- Keeps the outer ring of a crossed roller bearing in a robot's pelvis, at hips and waist.
- Datum: the bearing's outer face, on its axis.
- Bearing: 90 outside; its inner ring is 74 across. The outer ring stands 0.25 proud of the pelvis.
- Pelvis: M4 threads on a 99 mm circle at 30, 70, 110 and 150° and at their mirror places. At the hips it ends 49.5 from the axis, toward 0°, with a cover 0.5 beyond.
- Turning part: a 68 mm boss passes through the ring, and a wide plate turns 6 mm above the datum.
- Load: 300 N·m of tilt.
- Needed: 12 a year.

Everything has to fit under a plate that turns 6 mm away. I make the ring 5.5 mm thick, which leaves 0.5, and sink the screw heads 2.5 mm. A button head is 2.2 high, so nothing stands out.

The 78 mm bore laps the outer ring by 6 mm all round. It stays 2 mm clear of the inner ring and 5 mm clear of the boss. The underside is plain: since the bearing stands proud, the screws press on the bearing and not on the pelvis.

For tilt, the most loaded of eight screws sees roughly 4 × 300 / (8 × 0.099) = 1.5 kN, which an M4 holds. The outside is 110 mm, with flats at 49.5 so that the ring ends flush with the pelvis. With two flats it fits either way round. It is milled from 7075-T6: bore, flats and counterbores in one clamping.

The model, in OpenSCAD:

```openscad
// Clamp ring. The datum, the bearing's outer face, is z = 16 here; z points out of the pelvis.

$fn = 192;

CLEAR = 4.5;        // M4
COUNTERBORE = 8;
YAW_BEARING = [60, 90, 13];
YAW_BEARING_Z = 3;
YAW_FACE = YAW_BEARING_Z + YAW_BEARING[2];
CLAMP_D = 110;
CLAMP_BORE = 78;
CLAMP_T = 5.5;
CLAMP_FLAT = 49.5;
CLAMP_SUNK = 2.5;
CLAMP_PCD = 99;
CLAMP_ANGLES = [30, 70, 110, 150];
eps = 0.01;

// A through hole with room for the screw's head, down from z = 0; here they are button heads.
module counterbored(depth, sunk) {
    translate([0, 0, -sunk])
        cylinder(d = COUNTERBORE, h = sunk + eps);
    translate([0, 0, -depth - eps])
        cylinder(d = CLEAR, h = depth + eps);
}

module clamp_places() {
    for (a = CLAMP_ANGLES, s = [-1, 1])
        translate([CLAMP_PCD / 2 * cos(a), s * CLAMP_PCD / 2 * sin(a)])
            children();
}

top = YAW_FACE + CLAMP_T;

// it holds a yaw bearing's outer ring in the pelvis
module ring() {
    difference() {
        translate([0, 0, YAW_FACE])
            linear_extrude(CLAMP_T)
                difference() {
                    intersection() {
                        circle(d = CLAMP_D);
                        square([2 * CLAMP_FLAT, 2 * CLAMP_D], center = true);
                    }
                    circle(d = CLAMP_BORE);
                }
        translate([0, 0, top])
            clamp_places()
                counterbored(CLAMP_T, CLAMP_SUNK);
    }
}

ring();
```
